A drone's autopilot must be shielded from the shake of its lift rotors, which turn at 110 revolutions a second in hover. Design the plate between the autopilot and its four soft posts.

The posts stand on a 70 x 54 mm rectangle. Each is 8 mm across, has a stiffness of 1 N/mm, and ends in an M3 stud that points up 8 mm and takes a plain nut, 5.5 mm across flats. The autopilot weighs 73 g. Its flat base, 84 x 44 mm, is centred on the same rectangle and held by double-sided tape. The room is 92 x 100 mm, and the plate must be free to sway in it.

The bay is dry. Build rate: 400 a year, one in each aircraft.

The plate has to be flat, light and stiff beside posts of 1 N/mm. Laser-cut birch plywood, 3 mm thick, is all of that and takes tape well.

It measures 84 x 68 mm, so each stud's hole is 7 mm from both edges. The corners have the same 7 mm radius and run concentric with the holes. That leaves 4 mm to sway at each end of the room. The holes are 3.4 mm, and the nuts clear the autopilot's base by nearly 2 mm, so a spanner or socket with a thin wall reaches them.

A 60 x 26 mm window saves weight. It leaves a frame under the base for the tape, 12 mm wide at the ends and 9 mm along the sides.

With the nuts and half of the posts, plate and autopilot weigh about 87 g. On 4 N/mm they swing at about 34 Hz, and pass roughly a ninth of a 110 Hz shake, damping left aside.

CAD program (CadQuery, mm):

```python
"""Autopilot tray."""

import cadquery as cq

M3_CLEAR = 3.4
PLY = 3
POSTS = (70, 54)
PILOT_TRAY = (84, 68)
CARRIER = (84, 44, 10)

window = (
    cq.Workplane("XY")
    .rect(CARRIER[0] - 24, CARRIER[1] - 18)
    .extrude(PLY)
    .edges("|Z")
    .fillet(6)
)

tray = (
    cq.Workplane("XY")
    .rect(*PILOT_TRAY)
    .extrude(PLY)
    .edges("|Z")
    .fillet(7)
    .faces(">Z")
    .workplane(origin=(0, 0, 0))
    .rarray(*POSTS, 2, 2)
    .hole(M3_CLEAR)
    .cut(window)
)

result = tray
```
